A turn counter reduces speed 3:1 in each of two equal stages, and I want one wheel to serve both. In each stage a stainless steel pinion with 17 teeth of module 0.4 drives it, 13.6 mm from its own centre.

It sits on a 5.02 mm ground seat against a shoulder and must never slip or come off. Along the shaft there is 3.6 mm between that shoulder and the next part, and the pinions' teeth are at least 3.4 mm long. Another shaft, 5 mm across, runs parallel at 13.6 mm. The force at the teeth is no more than 26 N, the speed up to 1,000 rpm, with a trace of grease, at about 90 °C. Two go into each unit, so 4,000 a year.

The ratio gives 51 teeth, and with module 0.4 the wheel is 21.2 mm over its tips. That passes the neighbouring shaft with 13.6 - 10.6 - 2.5 = 0.5 mm.

I choose brass C360: it runs well against a stainless pinion with little grease, and it cuts cleanly at this fine pitch. At 26 N the teeth see about 26 / (3 x 0.4 x 0.41) = 53 MPa, so strength doesn't decide the width. I take 3 mm, which stays within the pinions' teeth and leaves 0.6 mm of the axial room.

The blank is turned and its 5 mm bore reamed, then the teeth are hobbed with the blank held on that bore, so they run true to it. On the seat it is 0.02 mm tight and needs no key or screw. One end of the bore has a 0.3 mm countersink to start it straight.

The model, in CadQuery:

```python
"""Gear wheel."""

from math import acos, cos, degrees, pi, radians, sin, tan
import cadquery as cq

SMALL_LEAD_IN = 0.3
FINE_MODULE = 0.4
FINE_WHEEL = 51
GEAR_W = 3
BACKLASH = 0.04
WHEEL_SEAT = 5


def polar(radius, angle):
    return radius * cos(radians(angle)), radius * sin(radians(angle))


def gear_outline(module, teeth, shift=0):
    """20 degree involute teeth, the first of them on +x."""
    pitch = module * teeth / 2
    base, tip, root = pitch * cos(radians(20)), pitch + module * (1 + shift), pitch - module * (1.25 - shift)

    def half_tooth(r):
        roll = acos(min(base / r, 1))
        at_pitch = (pi / 2 + 2 * shift * tan(radians(20)) - BACKLASH / module) / teeth
        return degrees(at_pitch + tan(radians(20)) - radians(20) - tan(roll) + roll)

    middle = (root + tip) / 2
    step = 360 / teeth
    outline = cq.Workplane("XY").moveTo(*polar(root, -half_tooth(root)))
    for i in range(teeth):
        angle = i * step
        outline = (
            outline
            .threePointArc(polar(middle, angle - half_tooth(middle)), polar(tip, angle - half_tooth(tip)))
            .lineTo(*polar(tip, angle + half_tooth(tip)))
            .threePointArc(polar(middle, angle + half_tooth(middle)), polar(root, angle + half_tooth(root)))
            .threePointArc(polar(root, angle + step / 2), polar(root, angle + step - half_tooth(root)))
        )
    return outline.close()


result = (
    gear_outline(FINE_MODULE, FINE_WHEEL)
    .extrude(GEAR_W)
    .faces(">Z")
    .workplane(origin=(0, 0, GEAR_W))
    .cskHole(WHEEL_SEAT, WHEEL_SEAT + 2 * SMALL_LEAD_IN, 90)
)
```
